A track sprocket would overload the gearbox that drives it, so an outboard bearing takes the pull. Design its housing. Datum: the outer face of the mounting plate; outward positive.

The plate is 12.7 mm thick, with a 70 mm H7 bore. The gearbox's spigot fills the inner 2.5 mm of that bore. Four M8 screws on an 85 mm circle, at 45 degrees, pass through housing and plate into the gearbox.

The bearing is a 6205, 52 mm outside, from 45.8 to 60.8. It must slide in, and be held both ways. The shaft beside it is 31.75 mm. A 40 × 52 × 7 lip seal goes outboard of it, and runs on the sprocket's 40 mm nose, which reaches in to the bearing. The sprocket's hub starts at 72.8, and guide teeth circle at a radius of 48 mm, all more than 54 mm out from the plate.

The bearing's load is 4.7 kN across the axis. Mud outside. We need 400 a year.

The load acts 53 mm from the plate, so it bends the housing with 4.7 kN × 53 mm = 250 N m. A tube of 66 mm outside and 52 mm inside sees about 14 MPa from that, low enough for grey iron. I have it sand cast round a core and turned all over.

An 8 mm pilot enters the plate's bore and stops 2.2 mm short of the gearbox's spigot, so both centre in the same hole. The flange is 100 mm across and 8 mm thick, with four 9 mm holes.

The bore runs straight through at 52 mm. The bearing sits between two circlips instead of against a shoulder, so pilot, flange and bore can be turned in one chucking and stay in line. Behind the grooves 5.5 mm of wall remains. The bore runs on past the outer circlip to hold the seal, and the housing ends at 70.8, 2 mm short of the sprocket's hub.

The model, in build123d:

```python
"""Bearing housing. Takes the track's pull off the gearbox. The outer ring slides in between two circlips."""

from build123d import *

GAUGE = 700  # between the tracks' middles
PLATE_THICK = 12.7
B6205 = (25, 52, 15, 33.6)
CLIP_GROOVE = {42: (44.5, 1.85, 1.75), 47: (49.5, 1.85, 1.75), 52: (55, 2.15, 2)}  # DIN 472: groove diameter and width, ring thickness
M8_CLEAR = 9
LEAD_IN, EDGE = 1, 0.5
PLAY = 0.02  # off a shaft that slides into its bore
PRESS = 0.02
NOSE_AT = -23
DRIVE_Y = 210
CASE_SIDE = 43.5
SPIGOT_D = 70
SIDE_PCD = 85
MOUNT_Y = DRIVE_Y + CASE_SIDE
CARTRIDGE_Y = MOUNT_Y + PLATE_THICK
CARTRIDGE_FLANGE_D, CARTRIDGE_FLANGE_T, CARTRIDGE_D, PILOT_L = 100, 8, 66, 8
CARTRIDGE_SEAT = GAUGE / 2 + NOSE_AT - B6205[2] - CARTRIDGE_Y
CARTRIDGE_GROOVE_AT = CARTRIDGE_SEAT + B6205[2]
CARTRIDGE_L = CARTRIDGE_GROOVE_AT + 10


def outline(corners, plane=Plane.XY):
    """A closed outline through (u, v) or (u, v, corner radius)."""
    with BuildSketch(plane) as sketch:
        Polygon(*[c[:2] for c in corners], align=None)
        for corner in (c for c in corners if len(c) > 2):
            fillet(sketch.vertices().sort_by_distance((*corner[:2], 0))[0], corner[2])
    return sketch.sketch


def section(corners):
    """The half section of a round piece, through (radius, z)."""
    return outline(corners, Plane.XZ)


def clip_groove(bore, z, way=1, tight=PRESS):
    d, w, _ = CLIP_GROOVE[bore]
    seat = (bore - tight) / 2
    return [(seat, z), (d / 2, z), (d / 2, z + way * w), (seat, z + way * w)]


pilot, flange, body, bore = (SPIGOT_D - 2 * PLAY) / 2, CARTRIDGE_FLANGE_D / 2, CARTRIDGE_D / 2, B6205[1] / 2
with BuildPart() as housing:
    revolve(section(
        [(bore + EDGE, -PILOT_L), (pilot - LEAD_IN, -PILOT_L), (pilot, LEAD_IN - PILOT_L), (pilot, 0), (flange, 0), (flange, CARTRIDGE_FLANGE_T - LEAD_IN)]
        + [(flange - LEAD_IN, CARTRIDGE_FLANGE_T), (body, CARTRIDGE_FLANGE_T, 2), (body, CARTRIDGE_L - LEAD_IN),
            (body - LEAD_IN, CARTRIDGE_L), (bore + EDGE, CARTRIDGE_L), (bore, CARTRIDGE_L - EDGE)]
        + clip_groove(B6205[1], CARTRIDGE_GROOVE_AT, tight=0)[::-1]
        + clip_groove(B6205[1], CARTRIDGE_SEAT, -1, tight=0)
        + [(bore, EDGE - PILOT_L)]), Axis.Z)
    with PolarLocations(SIDE_PCD / 2, 4, 45):
        Hole(M8_CLEAR / 2)

result = housing.part
```
